We need a piece that ties a centrifuge's lid axle to its steel burst guard, one on each side, 8,000 a year. Measure from the rotor's axis at bench level. The guard is a ring of 104.5 mm outer radius; where the piece meets it, its wall runs from 91 to 180 mm up. The axle is 7.94 mm thick and lies 130 mm behind the rotor's axis, 175 mm up.

Sideways there is room from 93.3 to 97.8 mm off the centre plane. Round the axle, the plastic housing leaves a 7 mm radius at the top and rear. In daily use the axle bears in the housing and must not rub on your piece. If the rotor bursts and the housing breaks, your piece holds the lid. That force is unknown until the burst test, so use the room you have. The inside is dry.

The piece works only in a burst, so it should be plain steel, welded to the ring, and as strong as the room allows. I cut it flat from 3.04 mm S235 by laser. With no bends, the same blank serves both sides.

The eye has a 6.5 mm radius, just inside the housing's 7 mm. Its 8.8 mm bore leaves 0.43 mm all round the axle, so nothing rubs until the housing gives way. The eye's rim is 2.1 mm wide. For a pull to the rear, its two sides yield at 2 × 2.1 × 3.04 × 235 = 3.0 kN, but the rim behind the axle shears out sooner, at about 2 × 2.1 × 3.04 × 0.58 × 235 = 1.7 kN.

From the eye the arm widens to 74 mm at the ring, 85 mm away. At 3 kN upwards the root sees 3,000 × 85 / (3.04 × 74² / 6) = 92 MPa, so the eye is the weaker end. The tall root also gives a long weld. Zinc after welding protects the joint.

The model, in build123d:

```python
"""Hinge arm."""

from math import sqrt
from build123d import *

HINGE_Y = 130
HINGE_Z = 175
GUARD_R = 101.5
GUARD_T = 3.04
ARM_X, ARM_ROOT, ARM_EYE, ARM_BORE = 94.4, (100, 174), 6.5, 8.8


def bend_height(fold, t):
    return (1 + fold.radius) * t if fold.angle > 0 else -fold.radius * t


def flange_place(fold, t):
    """The frame of a flange once bent: x along the bend, y away from it."""
    axis = bend_height(fold, t)
    return Pos(*fold.at) * Rot(0, 0, fold.turn) * Pos(0, 0, axis) * Rot(fold.angle, 0, 0) * Pos(0, 0, -axis)


def flange_root(face):
    """From where to where a flange stands on its bend."""
    xs = [v.X for v in face.vertices() if abs(v.Y) < 1e-6]
    return min(xs), max(xs)


def hinge_arm_blank():
    """Ties the hinge axle to the burst guard; x runs rearward from the rotor's axis, y up from the bench"""
    root = sqrt((GUARD_R + GUARD_T) ** 2 - ARM_X ** 2)
    with BuildSketch() as arm:
        with BuildLine():
            eye = CenterArc((HINGE_Y, HINGE_Z), ARM_EYE, -50, 145)
            Polyline(eye @ 1, (root, ARM_ROOT[1]), (root, ARM_ROOT[0]), eye @ 0)
        make_face()
        with Locations((HINGE_Y, HINGE_Z)):
            Circle(ARM_BORE / 2, mode=Mode.SUBTRACT)
    return arm.sketch


blank = (hinge_arm_blank(), [])
t = GUARD_T

flat, flanges = blank
with BuildPart() as sheet:
    extrude(flat, t, dir=(0, 0, 1))
    for fold, face in flanges:
        (start, end), frame, place = flange_root(face), Pos(*fold.at) * Rot(0, 0, fold.turn), flange_place(fold, t)
        with BuildSketch(Plane(frame * Pos(start, 0) * Rot(90, 0, 0))):
            Rectangle(end - start, t, align=Align.MIN)
        revolve(axis=Axis((0, 0, bend_height(fold, t)), (fold.angle, 0, 0)).located(frame), revolution_arc=abs(fold.angle))
        extrude(place * face, t, dir=Plane(place).z_dir)

result = sheet.part
```
